Each wheel of a 1 kg-class sumo robot has a balloon tyre on a separate hub.

- Tyre: 56 x 29 mm. Its two beads are 28.6 across when free and 3.5 wide; their inner edges are 19.2 apart. They must stay apart when pushed sideways.
- Half-axle: a cross axle, 4.7 across, ribs 1.84. It reaches 11.6 mm outboard of the hub's datum plane, which lies 3.5 mm inboard of the tyre's middle. A bush ends 4.1 mm inboard of that plane.
- Six long snap pins for 4.9 holes, on a circle of 16 mm, stand out past the tyre and fend off opponents.
- Load: 7.2 N on the wheel and 0.20 N m.
- The robot has almost no mass to spare.
- 4 a year.

Mass and the beads shape this hub. The rim is 30.0 across, so it stretches the beads by 5% and holds them without glue. Between them stands a band 32.4 across and 19 wide.

A solid band would be heavy. I cut a well into it, down to 29.2, and leave a rib 0.8 wide at each edge to keep the beads apart. That removes about 2.4 cm³, nearly 3 g a wheel. The well's flanks slope at 45°, so a bead can slide back up, and 1.0 mm of wall remains under it.

A thin web, 1.6 mm, joins the rim to a boss 23.8 across and 7.8 thick, which holds the six pins. A nose 7.4 across carries the cross hole outward past the axle's end. The hole tapers, so it grips the axle only from the boss's inboard face to 4.6 mm outboard of the datum plane: 8.5 of the 15.5 mm of axle in the hub. The tyre's middle, at 3.5 mm, lies within that length. Farther out the hole is loose, by 0.12 mm at the axle's end.

I print the hub in tough resin on its inboard rim, which is out of sight. The boss starts 6.1 mm above that rim and joins it only at the web, so its inboard face needs supports, set between the holes. Liquid resin drains through the pin holes.

The part in CadQuery (millimetres):

```python
"""Hub. The web lies on z = 0, and +z is outboard."""

from math import radians, sqrt, tan
import cadquery as cq

PITCH = 8.0
PLAY = 0.1  # off every outer face
HOLE_D = 4.9
CBORE_D, CBORE_H, LEAD_IN = 6.1, 0.9, 0.2  # for the collar and the barbs of a stock pin
WIDE = PITCH - 2 * PLAY  # one module
ARM_W = 7.4
AXLE_D, AXLE_RIB = 4.7, 1.84
CROSS_GRIP, CROSS_TAPER = 0.08, 0.5  # a cross hole is this much under its axle at its waist, and opens toward both mouths by so many degrees
RIM_D, RIM_W, RIM_WALL = 30.0, 27.0, 1.4
RIM_BAND_D, RIM_BAND_W = 32.4, 19.0
RIM_WELL_D, RIM_RIB = 29.2, 0.8  # a well between two ribs that keep the beads apart; a bead slides up its 45 degree flanks
HUB_OFFSET = 3.5  # the web lies this far inboard of the tyre's middle
HUB_BOSS_D, HUB_NOSE, GUARD_PINS = 23.8, 18.0, 6


def turned(points):
    """A solid of revolution from (radius, height) points, about z."""
    return cq.Workplane("XZ").polyline(points).close().revolve(360, (0, 0, 0), (0, 1, 0))


def cross(plane, span, rib):
    """A cross with rounded ends, drawn on a workplane."""
    r, a = span / 2, rib / 2
    b = sqrt(r**2 - a**2)
    return (
        plane.moveTo(b, -a)
        .threePointArc((r, 0), (b, a))
        .lineTo(a, a)
        .lineTo(a, b)
        .threePointArc((0, r), (-a, b))
        .lineTo(-a, a)
        .lineTo(-b, a)
        .threePointArc((-r, 0), (-b, -a))
        .lineTo(-a, -a)
        .lineTo(-a, -b)
        .threePointArc((0, -r), (a, -b))
        .lineTo(a, -a)
        .close()
    )


def cross_socket(depth):
    """One end of a cross hole: tight at z = 0, opening to its mouth at z = depth."""
    ease = 2 * depth * tan(radians(CROSS_TAPER)) - CROSS_GRIP
    waist = cross(cq.Workplane("XY"), AXLE_D - CROSS_GRIP, AXLE_RIB - CROSS_GRIP)
    return cross(waist.workplane(offset=depth), AXLE_D + ease, AXLE_RIB + ease).loft()


def hole_mouth():
    """(radius, depth) from a face into a pin hole: a counterbore and a lead-in."""
    return [(0, -PLAY), (CBORE_D / 2, -PLAY), (CBORE_D / 2, CBORE_H), (HOLE_D / 2 + LEAD_IN / 2, CBORE_H), (HOLE_D / 2, CBORE_H + LEAD_IN)]


def pin_hole(length=WIDE):
    """A pin hole along z, with a counterbore at each end."""
    half = [(r, length / 2 - depth) for r, depth in hole_mouth()]
    return turned([(r, -z) for r, z in half] + half[::-1])


r, band, web = RIM_D / 2, RIM_BAND_D / 2, 0.8
low, high = HUB_OFFSET - RIM_W / 2, HUB_OFFSET + RIM_W / 2
band_low, band_high = HUB_OFFSET - RIM_BAND_W / 2, HUB_OFFSET + RIM_BAND_W / 2
bore, well = r - RIM_WALL, RIM_WELL_D / 2
mouth = RIM_BAND_W / 2 - RIM_RIB
bed = mouth - (band - well)

rim = turned([(0, -web), (bore, -web), (bore, low), (r, low), (r, band_low), (band, band_low), (band, band_high), (r, band_high), (r, high), (bore, high), (bore, web), (0, web)])
rim_well = turned([(band, -mouth), (band, mouth), (well, bed), (well, -bed)]).translate((0, 0, HUB_OFFSET))
pin = pin_hole().val()
pin_holes = cq.Workplane("XY").polarArray(PITCH, 0, 360, GUARD_PINS).eachpoint(lambda loc: pin.moved(loc))

result = (
    rim.cut(rim_well)
    .union(cq.Workplane("XY").cylinder(WIDE, HUB_BOSS_D / 2))
    .union(cq.Workplane("XY").circle(ARM_W / 2).extrude(HUB_NOSE))
    .cut(cross_socket(HUB_NOSE))
    .cut(cross_socket(PITCH / 2).rotate((0, 0, 0), (1, 0, 0), 180))
    .cut(pin_holes)
)
```
